Four handles on one axis work a four-pole switch and must turn as one, because one pole is timed only about 2 degrees ahead of the rest.

- The grips stand in a row at 35.6 mm pitch. Their outermost faces are 142.2 mm apart, with 0.24 mm between neighbours.
- A hole runs through each grip, parallel to the axis and 11.3 mm from it. It is 2.9 mm square at the faces and narrows to 2.5 in the middle, where two ribs leave about 2.3.
- The outer grips have seats at their ends: there the hole widens from 2.9 to 3.6 mm over the last 0.8 mm, only towards the axis and away from it.
- A hand may push 150 N on an end grip, 16.9 mm from the axis, while the other three are held.
- The part goes in last, from one side, and must never work its way out or stand proud. 50,000 a year.

A plain square bar of 2.5 mm fills the holes and crushes their ribs, so no play is left in any grip. It is sawn from stock brass a little longer than the finished 142.2 mm, because staking uses up some length; no other machining is needed.

In the worst case the rod passes all of the hand's torque: 150 × 16.9 / 11.3 = 224 N. Over 6.25 mm² that is 36 MPa in shear, which is low for brass. The holes widen towards the grips' faces, so the rod can also bend there; that needs a test at full load.

Once it is through, both ends are staked out to 3.6 mm in the seats of the outer grips. Ductile brass spreads there without cracking, and the ends finish flush.

The part in OpenSCAD (millimetres):

```openscad
// Tie rod. Pressed in plain; then both ends are staked out into the seats of the outer grips

$fn = 96;

POLES = 4;
MODULE = 17.8;
PITCH = 2 * MODULE;
FIT = 0.12;
ROD = 2.5;
ROD_FLARE = 3.6;
ROD_STAKE = 1.2;
ROD_L = POLES * PITCH - 2 * FIT;

// The rod's outline, with both ends staked out to ROD_FLARE.
module rod_profile(end) {
    polygon([
        [-end, -ROD_FLARE / 2],
        [-end + ROD_STAKE, -ROD / 2],
        [end - ROD_STAKE, -ROD / 2],
        [end, -ROD_FLARE / 2],
        [end, ROD_FLARE / 2],
        [end - ROD_STAKE, ROD / 2],
        [-end + ROD_STAKE, ROD / 2],
        [-end, ROD_FLARE / 2]
    ]);
}

linear_extrude(height = ROD, center = true)
    rod_profile(ROD_L / 2);
```
